Two side members, 350 mm apart between centres, carry the tank module of a spraying drone; 10,000 are needed a year. Measured forward from the lifting eye on a member's top, welded cross members of 20 mm square section meet its inner face at −62, 150 and 250 mm. The eye is a 10 mm rod with feet 40 mm apart, welded on, and pulls up with 1.2 kN at full thrust. A rear leg's socket lies on the outer face and a battery cradle on the inner one; three M6 bolts at −255, −228 and −201 mm pass through both. At full thrust the batteries, pumps and cradle pull down on each member's bolts with 170 N, centred at −200 mm. A battery guide lies on top, with 4.2 mm tapping screws at −276 and −140 mm. Standing full, the leg pushes up with 260 N. The member gets wet with crop chemicals.

Everything here meets flat faces and is welded or bolted, so I use square box section: 20 × 20 × 2.5 mm in 6061-T6, matching the cross members. It is sawn to 552 mm, from −292 to 260 mm, which covers the last guide screw and the front cross member.

The eye pulls between cross members 212 mm apart. As a simple beam that gives 1,200 N × 62 × 150 / 212 = 53 N m. The batteries and pumps hang 138 mm behind the rear cross member and bend the member the same way: 170 N × 138 = 23.5 N m there, of which 23.5 × 150 / 212 = 17 N m reaches the eye. The section modulus is 911 mm³, so 70 N m makes a stress of 77 MPa. Metal softened by welding yields at about 105 MPa, so it holds, with a margin of 1.4.

The three 6.6 mm bolt holes run sideways through mid-height, where bending stress is least. The guide's 3.3 mm pilot holes go through the top wall only. All holes are drilled in a jig. Powder coating follows welding, so that it covers the seams too.

The model, in CadQuery:

```python
"""Rail."""

import cadquery as cq

CLEARANCE = {3: 3.4, 4: 4.5, 5: 5.5, 6: 6.6, 8: 9.0}
RAIL_SIDE = 20
RAIL_WALL = 2.5
RAIL_SPAN = (-292, 260)
LEG_REAR_X = -228
BRACKET_BOLT = 27
GUIDE_SCREW_XS = (-276, -140)
BRACKET_BOLT_XS = [LEG_REAR_X + k * BRACKET_BOLT for k in (-1, 0, 1)]

tube = (
    cq.Workplane("YZ", origin=(RAIL_SPAN[0], 0, 0))
    .rect(RAIL_SIDE, RAIL_SIDE)
    .rect(RAIL_SIDE - 2 * RAIL_WALL, RAIL_SIDE - 2 * RAIL_WALL)
    .extrude(RAIL_SPAN[1] - RAIL_SPAN[0])
)

bracket_holes = (
    cq.Workplane("XZ")
    .pushPoints([(x, 0) for x in BRACKET_BOLT_XS])
    .circle(CLEARANCE[6] / 2)
    .extrude(RAIL_SIDE / 2, both=True)
)

guide_holes = (
    cq.Workplane("XY", origin=(0, 0, RAIL_SIDE / 2))
    .pushPoints([(x, 0) for x in GUIDE_SCREW_XS])
    .circle(3.3 / 2)
    .extrude(-4)
)

result = tube.cut(bracket_holes).cut(guide_holes)
```
